Design the frame, in the wall of a 304L vacuum jar, that holds a small window on the evaporation source. The view should be at least 50 mm across.

Distances are from the jar's axis. The jar is 480 mm outside with a 3 mm wall, and is welded from inside. A ring of 212 mm radius passes the window whenever the jar is lifted; stay 10 mm clear of it.

From outside come an O-ring of 57 mm bore and 3 mm cord, a glass pane 70 x 8 mm, a 1 mm soft cushion, and a clamping ring 96 mm across with four M4 screws on an 83 mm circle. The clamping ring's seat is at 257 mm.

Metal vapour coats whatever faces the source. So a loose cover glass, 57 x 2 mm, goes in from inside, held by a 1.5 mm spring clip made for a 58 mm bore, and is changed by hand.

Pressure: 1e-6 mbar inside, air outside. 30 a year.

The boss is a thick ring of 304L, like the jar it is welded to, turned from hollow bar: 96 mm outside, 52 mm bore, 28 mm long. From its seat at 257 mm it reaches in to 229 mm. There it stands 3 mm inside the curved wall even at the sides, which gives the inner weld an edge, and it clears the passing ring by 17 mm.

The pane's recess is 70.6 mm wide and 9 mm deep, exactly pane plus cushion. So the clamping ring closes on metal, and its screws cannot overload the glass. The O-ring's groove in the recess floor is 2.25 mm deep, which squeezes the 3 mm cord by 25%. The M4 threads are blind, so they open no leak.

At the inner end, a seat 58 mm wide and 6 mm deep takes the cover glass on a 3 mm ledge. A groove 1.6 mm wide holds the clip. The glass lies loose, with 0.5 mm all round, so the air behind it is pumped away.

The part in build123d (millimetres):

```python
"""Rear window boss. Its origin is the middle of the clamping ring's seat, 257 from the jar's axis; z points out of the jar."""

import math
from build123d import *

X = Vector(1, 0, 0)
Z = Vector(0, 0, 1)
G14, G12 = 13.16, 20.96  # ISO 228 pipe threads G1/4 and G1/2
JAR_R = 240
JAR_WALL = 3
WINDOWS = {"Front": dict(angles=[0], z=1416, d=154, clear=100, face=264, ring=6, pane=120, t=12, m=5, n=6, pcd=138, first=0, seal=(106, 3)),
           "Rear": dict(angles=[180], z=1416, d=96, clear=52, face=257, ring=7, pane=70, t=8, m=4, n=4, pcd=83, first=45, seal=(57, 3)),
           "Low": dict(angles=[-45, 135], z=1224, d=60, clear=26, face=256, ring=5, pane=37, t=5, m=3, n=4, pcd=47, first=0, seal=(29, 2))}
CUSHION_T = 1
GLASS_LEDGE = 3
GLASS_SEAT = 6
CLIP_GROOVE = (0.8, 2.2, 3.8)
ADD = Mode.ADD
CUT = Mode.SUBTRACT
ON_BASE = (Align.CENTER, Align.CENTER, Align.MIN)
ORIGIN = [(0, 0, 0)]
PITCH = {3: 0.5, 4: 0.7, 5: 0.8, 6: 1, 8: 1.25, 10: 1.5, 12: 1.75, G14: 1.337, G12: 1.814}


def aim(at, way=Z, x=None):
    """A place whose z points along way; on an upright face its y points up."""
    way = Vector(way).normalized()
    if x is None:
        x = X if abs(way.Z) > 0.999 else Z.cross(way)
    return Plane(origin=at, x_dir=x, z_dir=way).location


def polar(r, angle, z=0):
    return Vector(r * math.cos(math.radians(angle)), r * math.sin(math.radians(angle)), z)


def circle_of(n, pcd, z=0, first=None):
    """A bolt circle; the holes straddle the axes unless the first is given."""
    return [polar(pcd / 2, (180 / n if first is None else first) + 360 * k / n, z) for k in range(n)]


def outline(points, plane=Plane.XY, r=0):
    with BuildSketch(plane) as sketch:
        Polygon(*points, align=None)
        if r:
            fillet(sketch.vertices(), r)
    return sketch.sketch


def rod(d, length, places=ORIGIN, way=Z, mode=ADD):
    with Locations(*[aim(p, way) for p in places]):
        Cylinder(d / 2, length, align=ON_BASE, mode=mode)


def drill(d, depth, places=ORIGIN, way=Z):
    rod(d, depth, places, way, CUT)


def core_size(m, pitch=None):
    """The stock drill that goes before a tap."""
    core = m - (pitch or PITCH[m])
    return round(core + 0.01, 1) if core < 13 else round(2 * core) / 2


def tap(m, depth, places=ORIGIN, way=Z, pitch=None):
    """Blind tapped holes; the core hole runs three pitches further."""
    drill(m, depth, places, way)
    drill(core_size(m, pitch), depth + 3 * (pitch or PITCH[m]), places, way)


def turn(profile, place=Location(), mode=ADD):
    """Revolves (r, z) points about the z axis of place."""
    plane = Plane(place)
    revolve(outline(profile, Plane(place * Plane.XZ.location)), Axis(plane.origin, plane.z_dir), mode=mode)


def ring(outer, inner, zs, mode=ADD):
    turn([(inner / 2, zs[0]), (outer / 2, zs[0]), (outer / 2, zs[1]), (inner / 2, zs[1])], mode=mode)


def groove_section(seal, z, into):
    """For an O-ring (bore, cord) in the face at z: 25% squeeze, 78% full. into: 1 if the metal lies above."""
    bore, cord = seal
    return [(bore / 2, z), (bore / 2 + 1.35 * cord, z), (bore / 2 + 1.35 * cord, z + into * 0.75 * cord), (bore / 2, z + into * 0.75 * cord)]


def face_groove(seal, z, into):
    turn(groove_section(seal, z, into), mode=CUT)


def window_screws(w, z):
    return circle_of(w["n"], w["pcd"], z, w["first"])


def boss_length(w):
    return math.ceil(w["face"] - math.sqrt((JAR_R - JAR_WALL) ** 2 - (w["d"] / 2) ** 2)) + 3


def glass_seat(w):
    return w["clear"] + 2 * GLASS_LEDGE


w = WINDOWS["Rear"]
covered = True

length, (deep, start, end) = boss_length(w), CLIP_GROOVE
with BuildPart() as part:
    ring(w["d"], w["clear"], (-length, 0))
    chamfer(part.edges().group_by(Axis.Z)[-1], 0.6)
    drill(w["pane"] + 0.6, w["t"] + CUSHION_T, way=-Z)
    face_groove(w["seal"], -w["t"] - CUSHION_T, -1)
    tap(w["m"], 12, window_screws(w, 0), -Z)
    if covered:
        drill(glass_seat(w), GLASS_SEAT, [-Z * length])
        drill(glass_seat(w) + 2 * deep, end - start, [Z * (start - length)])

result = part.part
```
